Between a robot's shoulder and its upper arm we need a connecting ring, 200 a year. Zero is the shoulder socket's mouth; positive points along the arm.

- Socket: Ø136, 20 deep, its last 5.2 at Ø134.5 for an O-ring; outside Ø148. Twelve M5 radial screws come in at −6.5, at angles midway between the arm's M6 screws.
- Arm: end face Ø121 at +6, bore Ø88 for a depth of 4, then Ø83, twelve M6 threads on Ø104. These screws go in from the shoulder side, before the socket is joined; heads Ø10.
- A cable carrier passes through the middle, its outer edge 38.1 from the axis. Its lug is fixed by an M3 screw 43 from the axis, in line with one of the M6 screws, from the shoulder side, entering 5.

The joint bends with 433 N m at peak. It works outdoors and must keep water out.

This is a short, round part with two fits that must share an axis, so I turn it from 6061 tube and anodise it.

The shoulder end is a spigot, Ø135.88, stepped to Ø134.3 at the tip, where the O-ring sits clear of the screw holes. It is hollow to Ø116: the M6 heads reach out to Ø114, so they just fit, and 10 mm of wall is left for the M5 threads. A 9 mm web carries the arm's screws. At 433 N m the most loaded one sees 4 × 433 / (12 × 0.104) = 1,390 N, modest for M6.

A 3 mm pilot, Ø87.88, centres the arm. Neither the pilot nor the face round it has an O-ring, and the M5 threads run right through the wall on the wet side of the spigot's, so screwed together dry the collar would let water in at both places. I therefore have the arm's face wetted with sealant all round before it is screwed on, on the 5 mm of face outside the M6 holes, and the M5 screws set with thread locker, which fills their threads. The Ø78 bore clears the cable carrier by 0.9 mm, and still leaves metal for its blind M3 thread. Outside, a cone leads from Ø148 down to Ø122 at the arm.

The model, in FreeCAD:

```python
"""Arm collar."""

import math
import FreeCAD as App
import Part
from FreeCAD import Vector

GAP = 1  # between a housing and the link on its output
SLIP = 0.12  # play of a spigot in a milled bore
EDGE = 0.5  # lead-in chamfer
GROOVE_W = 2
GROOVE_DEPTH = 1.25
SPIGOT_LAND = 2  # from the bottom of a socket to the O-ring on its spigot
SEAT_STEP, SEAT_L, SEAT_PLAY = 1.5, 5.2, 0.2  # that O-ring has a smaller seat at the socket's bottom, so that it passes the row of screw holes untouched
STEP_GAP = 0.3
PITCH = {3: 0.5}
TAP_DRILL = {3: 2.5}
CLEAR = {6: 6.6}


class LARGE:
    """The joint's sizes."""
    branch_d, branch, band = 148, 97, 13
    socket, radial = 136, (5, 12, 12)
    stand, web = 8.5, 12.5
    web_front = -stand - web
    inset = -web_front - GAP  # how deep the output flange enters the next link


ARM_ROOT, ARM_ROOT_D = 103, 121
ARM_BORE = 88
ARM_SCREWS = (6, 12, 104, 20)
COLLAR_WEB, COLLAR_BORE, COLLAR_ROOM, COLLAR_PILOT = 9, 78, 116, 3
LUG_T = 5
LUG_R = 43
LUG_SCREW = (3, 10)


def sin(degrees):
    return math.sin(math.radians(degrees))


def cos(degrees):
    return math.cos(math.radians(degrees))


def outline(corners):
    """Corners (radius, z) or (radius, z, chamfer) of a turned piece as points on the XZ plane."""
    points = []
    for k, (x, z, *edge) in enumerate(corners):
        here = Vector(x, 0, z)
        if not edge:
            points.append(here)
            continue
        for i in (k - 1, k + 1):
            x1, z1 = corners[i % len(corners)][:2]
            way = (Vector(x1, 0, z1) - here).normalize()
            points.append(here + way * edge[0])
    return points


def hole(spot, way, d, depth):
    """A drill for a hole with its mouth at the spot; way points out of the piece."""
    over = 0.3
    return Part.makeCylinder(d / 2, depth + over, spot + way * over, way * -1)


def tapped(spot, way, m, grip):
    """Blind hole for a screw that enters by grip."""
    depth, thread = round(grip + 3.5 * PITCH[m], 1), round(grip + 1.6 * PITCH[m], 1)
    return [hole(spot, way, m, thread), hole(spot, way, TAP_DRILL[m], depth)]


def clearance(screws, z, way, depth):
    """Through holes on a screw circle, on a face at z that looks along way * z."""
    m, count, pcd, *_ = screws
    angles = [360 * k / count for k in range(count)]
    return [hole(Vector(pcd / 2 * cos(a), pcd / 2 * sin(a), z), Vector(0, 0, way), CLEAR[m], depth + 0.3) for a in angles]


def spigot_groove(d, bottom, back):
    """Radius and the two z of the O-ring's groove on a spigot: its socket's bottom is at that z, and its mouth toward back * z."""
    return (d - SEAT_STEP) / 2 - GROOVE_DEPTH, bottom + back * SPIGOT_LAND, bottom + back * (SPIGOT_LAND + GROOVE_W)


def grooved(r, groove):
    """Corners of such a groove in a face of radius r, with z rising."""
    floor, (z0, z1) = groove[0], sorted(groove[1:])
    return [(r, z0), (floor, z0), (floor, z1), (r, z1)]


def spigot_nose(d, bottom, back, short=0):
    """Corners of the same spigot, from its tip, which stays that short of the bottom, over the groove to its full diameter; with z rising."""
    r, step = (d - SEAT_STEP - SEAT_PLAY) / 2, bottom + back * (SEAT_L + STEP_GAP)
    return [(r, bottom + back * short, EDGE), *grooved(r, spigot_groove(d, bottom, back))[::back], (r, step), ((d - SLIP) / 2, step)][::back]


def spigot_holes(screws, d, bore, z):
    """Tapped through holes in a row round the spigot."""
    m, count, *_ = screws
    ways = [Vector(cos(a), sin(a), 0) for a in (360 * (k + 0.5) / count for k in range(count))]
    return [hole(way * (d / 2) + Vector(0, 0, z), way, m, (d - bore) / 2 + 0.3) for way in ways]


def collar_section():
    """z = 0 is the end of the shoulder's branch. The face toward the arm is wetted with sealant, outside the screw holes."""
    face, r = ARM_ROOT - LARGE.branch, (LARGE.socket - SLIP) / 2
    return [(COLLAR_ROOM / 2, -LARGE.inset + 0.5, EDGE), *spigot_nose(LARGE.socket, -LARGE.inset, 1, 0.5), (r, 0), (LARGE.branch_d / 2, 0), (LARGE.branch_d / 2, 1), (ARM_ROOT_D / 2 + 0.5, face),
            ((ARM_BORE - SLIP) / 2, face), ((ARM_BORE - SLIP) / 2, face + COLLAR_PILOT, EDGE), (COLLAR_BORE / 2, face + COLLAR_PILOT, 1),
            (COLLAR_BORE / 2, face - COLLAR_WEB, 1), (COLLAR_ROOM / 2, face - COLLAR_WEB)]


def collar_holes():
    web = ARM_ROOT - LARGE.branch - COLLAR_WEB
    return [*clearance(ARM_SCREWS, web, -1, COLLAR_WEB),
            *tapped(Vector(-LUG_R, 0, web), Vector(0, 0, -1), LUG_SCREW[0], LUG_SCREW[1] - LUG_T),
            *spigot_holes(LARGE.radial, LARGE.socket, COLLAR_ROOM, -LARGE.band / 2)]  # on the wet side of the O-ring: thread locker seals their screws


points = outline(collar_section())
section = Part.Face(Part.makePolygon(points + points[:1]))
collar = section.revolve(Vector(0, 0, 0), Vector(0, 0, 1), 360)
collar = collar.cut(collar_holes())

result = collar
Part.show(result)
```
